In a hard anodised 14 mm aluminium bore, two identical pistons stand back to back, and air at up to 8 bar between them drives them apart. We need 2,000 a year. Distances count from the middle of the bore, where air enters through a 3 mm hole in the wall. At rest a lever's tail holds the crown 7.7 mm out; at full stroke it lets the crown reach 15.6 mm. The tail is rounded to 4 mm radius where the full load falls, touches the crown along a 6.8 mm line up to about 3 mm off the axis, and slides slightly as it swings. Each piston carries a nitrile U-cup, 14 x 10 x 2, lips toward the air. The bore is fully round only up to 10.9 mm out. The parts may warm by 60 °C and run for millions of cycles with only assembly grease.

Acetal slides on anodised aluminium with little grease and does not score it. It turns from rod in one chucking.

The 13.8 mm diameter leaves 0.2 mm in the bore. A rise of 60 °C takes up about 0.07 mm of that, so the piston cannot seize. A length of 7.6 mm keeps two pistons just apart at rest.

The groove, 10 mm in diameter and 2.2 mm wide, sits close to the back. At full stroke the seal's lip is then 9.8 mm out, still in round bore, and the longer land guides the piston on the crown side. A boss 6 mm across and 0.4 mm high on the back leaves an open ring around it, so air can enter when the pistons are home.

The crown is flat, so the tail pushes parallel to the axis, though up to 3 mm off it. At 123 N the line contact reaches roughly 68 MPa by Hertz's formula; creep and wear there need a test.

The model, in build123d:

```python
"""Piston, upright on its own axis: the boss on its back starts at z = 0, and the crown is on top."""

from build123d import *

PISTON_D, PISTON_L, PISTON_CHAMFER = 13.8, 7.6, 0.3
BOSS_D, BOSS_L, LAND_L = 6, 0.4, 1.2
GLAND_D, GLAND_W = 10, 2.2  # for a U-cup 14 x 10 x 2

r, c = PISTON_D / 2, PISTON_CHAMFER
gland = BOSS_L + LAND_L
with BuildPart() as piston:
    with BuildSketch(Plane.XZ):
        Polygon((0, 0), (BOSS_D / 2, 0), (BOSS_D / 2 + BOSS_L, BOSS_L), (r - c, BOSS_L), (r, BOSS_L + c),
                (r, gland), (GLAND_D / 2, gland), (GLAND_D / 2, gland + GLAND_W), (r, gland + GLAND_W),
                (r, PISTON_L - c), (r - c, PISTON_L), (0, PISTON_L), align=None)
    revolve(axis=Axis.Z)

result = piston.part
```
